Overhead cameras track a floating platform by four blue lamps. I want each to look like an evenly lit ball, 20 mm in diameter, from any direction above.

The light source is a 5 mm LED, 8.6 mm long, with a flange 5.8 mm across and 1 mm thick at its lower end and two legs below. The ball sits on a small metal holder with a 9 mm cup, 6 mm deep, and a rim about 13 mm across; the ball's centre belongs 8 mm above that rim. At least 2 mm of the cup must stay free for the wires, and clear epoxy will fill whatever is left. Expect pool water and an occasional 30 N knock from the side. 20 a year.

An even glow needs a diffusing material with the source near the middle. I turn the ball from opal acrylic rod; for twenty a year a mould would never pay.

The 20 mm sphere is cut off 8 mm below its centre, which leaves a 12 mm flat to sit on the holder's rim. An 8.9 mm neck, 3.5 mm long, drops into the cup with 0.1 mm play and leaves 2.5 mm below for wires.

The LED goes up the neck. A 6 mm bore ends 4 mm below the centre and stops its flange; a 5.1 mm bore continues to 4.5 mm above the centre, just past the LED's tip. The emitter thus sits close to the ball's centre, with over 4 mm of opal above it and 7 mm at the sides.

A 30 N knock acts 8 mm above the neck: 240 N·mm on 55 mm³ is 4.4 MPa, little for acrylic. The neck is also the grip for turning the upper half.

The part in CadQuery (millimetres):

```python
"""Marker globe."""

import math
import cadquery as cq

GLOBE_D, GLOBE_RISE = 20, 8  # RISE: its centre over the base's top
NECK_D = 9
NECK_H = 3.5
NECK_PLAY = 0.1
LED_BORE_D, LED_SEAT_D, LED_SEAT_Z, LED_BORE_TOP = 5.1, 6, -4, 4.5  # heights from the globe's centre
DRILL_POINT = 140


def drilled(*steps):
    """A blind hole down from z = 0, in steps of (diameter, depth), ending in the drill's point."""
    outline, top = [(0, 0)], 0
    for d, depth in steps:
        outline += [(d / 2, -top), (d / 2, -depth)]
        top = depth
    outline.append((0, -top - d / 2 / math.tan(math.radians(DRILL_POINT / 2))))
    return cq.Workplane("XZ").polyline(outline[1:]).close().revolve(360, (0, 0), (0, 1)) if outline[0] == outline[1] else (
        cq.Workplane("XZ").polyline(outline).close().revolve(360, (0, 0), (0, 1))
    )


neck = GLOBE_RISE + NECK_H
base = cq.Workplane("XY", origin=(0, 0, -GLOBE_RISE))
led_hole = (
    drilled((LED_SEAT_D, neck + LED_SEAT_Z), (LED_BORE_D, neck + LED_BORE_TOP))
    .rotate((0, 0, 0), (1, 0, 0), 180)
    .translate((0, 0, -neck))
)

globe = (
    cq.Workplane("XY")
    .sphere(GLOBE_D / 2)
    .intersect(base.box(2 * GLOBE_D, 2 * GLOBE_D, 2 * GLOBE_D, centered=(True, True, False)))
    .union(base.circle((NECK_D - NECK_PLAY) / 2).extrude(-NECK_H, combine=False))
    .cut(led_hole)
)

result = globe
```
